- Handle for the latch of a stove's feed door, the hottest door; used with a mitt at every refuelling. 2,000 a year.
- Datum: its seat on the door, z outward.
- Shank hole 15 mm; seat recess of 11 mm radius, 2 mm deep.
- Behind the door, 39 mm from the seat, it drives a 5 mm tongue between two 1 mm shims (holes 15.1 mm, flats 11.3 mm apart), held by an M6 screw.
- Shut, the tongue points left and 7° above level. A quarter turn clockwise opens it. The handle's weight must not unlatch the door.
- An air vent of 38 mm radius is centred 52 mm to the right; open, it stands 27 mm above the seat.
- Torque about 1 N m; at most 30 N at the grip.

Weight decides which way the lever points. Laid along the tongue, it points left when shut, so gravity pushes it against the shut stop. Opened, it stands 7° past upright and stays there.

It reaches 88 mm from the axis. At 80 mm, 1 N m takes about 12 N, and the fingers stay away from the door's middle. The arm's axis is 32 mm above the seat, which leaves room for a mitt behind the 13 mm grip. The hub's 10 mm radius clears the vent by 52 − 38 − 10 = 4 mm.

It is grey iron, cast on its side in one piece with its shank, so no joint between the two sits in the heat. The shank is milled to 14.8 mm, with flats 11 mm apart for the tongue, and tapped M6. The flats are 6.7 mm long, just short of the 7 mm stack, so the screw clamps tight.

CAD program (OpenSCAD, mm):

```openscad
// Feed door lever.

$fn = 96;

FEED_LATCH = [-52, 12, -28];
LEVER_L = 88;
LEVER_D = 13;
LEVER_OUT = 32;
HUB_R = 10;
SHANK_HOLE = 15;
SHANK_PLAY = 0.2;
SHANK_FLATS = 11;
M6_DEPTH = 12;
TONGUE_T = 5;
SHIM_T = 1;
FLATS_L = TONGUE_T + 2 * SHIM_T - 0.3;

ARC_STEPS = 24;
eps = 0.01;

function unit(v) = v / norm(v);

// The arc of the given radius that rounds corner b between a and c.
function fillet(a, b, c, radius) =
    let (
        u = unit(a - b),
        v = unit(c - b),
        half = acos(u * v) / 2,
        centre = b + unit(u + v) * radius / sin(half),
        from = b + u * radius / tan(half) - centre,
        start = atan2(from[1], from[0]),
        sweep = -sign(cross(u, v)) * (180 - 2 * half)
    )
    [for (i = [0:ARC_STEPS])
        let (t = start + sweep * i / ARC_STEPS)
        centre + radius * [cos(t), sin(t)]];

// A ring about z from its [r, z] corners; rounds lists [corner, radius].
module turned(points, rounds = []) {
    n = len(points);
    profile = [
        for (i = [0:n - 1])
            let (radius = [for (k = rounds) if (k[0] == i) k[1]])
            each len(radius) == 0
                ? [points[i]]
                : fillet(points[(i + n - 1) % n], points[i], points[(i + 1) % n], radius[0])
    ];
    rotate_extrude() polygon(profile);
}

// A handle's shank under its shoulder at z = 0, with two flats for the tongue.
module shank(latch) {
    r = (SHANK_HOLE - SHANK_PLAY) / 2;
    length = latch[1] - latch[2] - SHIM_T;
    end = length + FLATS_L;
    difference() {
        // runs eps into the hub
        translate([0, 0, -end]) cylinder(r = r, h = end + eps);
        // flats
        for (side = [-1, 1])
            translate([-SHANK_HOLE / 2, side * (SHANK_FLATS + 4) / 2 - 2, -end - eps])
                cube([SHANK_HOLE, 4, FLATS_L + eps]);
        // tapped M6
        translate([0, 0, -end - eps]) {
            cylinder(r = 3, h = M6_DEPTH + eps);
            cylinder(r = 2.5, h = M6_DEPTH + 3 + eps);
        }
    }
}

module feed_door_lever() {
    r = LEVER_D / 2;
    // hub
    turned(
        [[0, 0], [HUB_R, 0], [HUB_R, 5], [7.5, 9], [7.5, LEVER_OUT], [0, LEVER_OUT]],
        [[2, 3], [3, 3]]
    );
    // arm
    translate([0, 0, LEVER_OUT])
        rotate([0, -90, 0])
            turned(
                [[0, -HUB_R], [HUB_R, -HUB_R], [HUB_R, 6], [r, 22], [r, LEVER_L], [0, LEVER_L]],
                [[1, HUB_R - 1], [2, 20], [3, 40], [4, r - 1]]
            );
    shank(FEED_LATCH);
}

feed_door_lever();
```
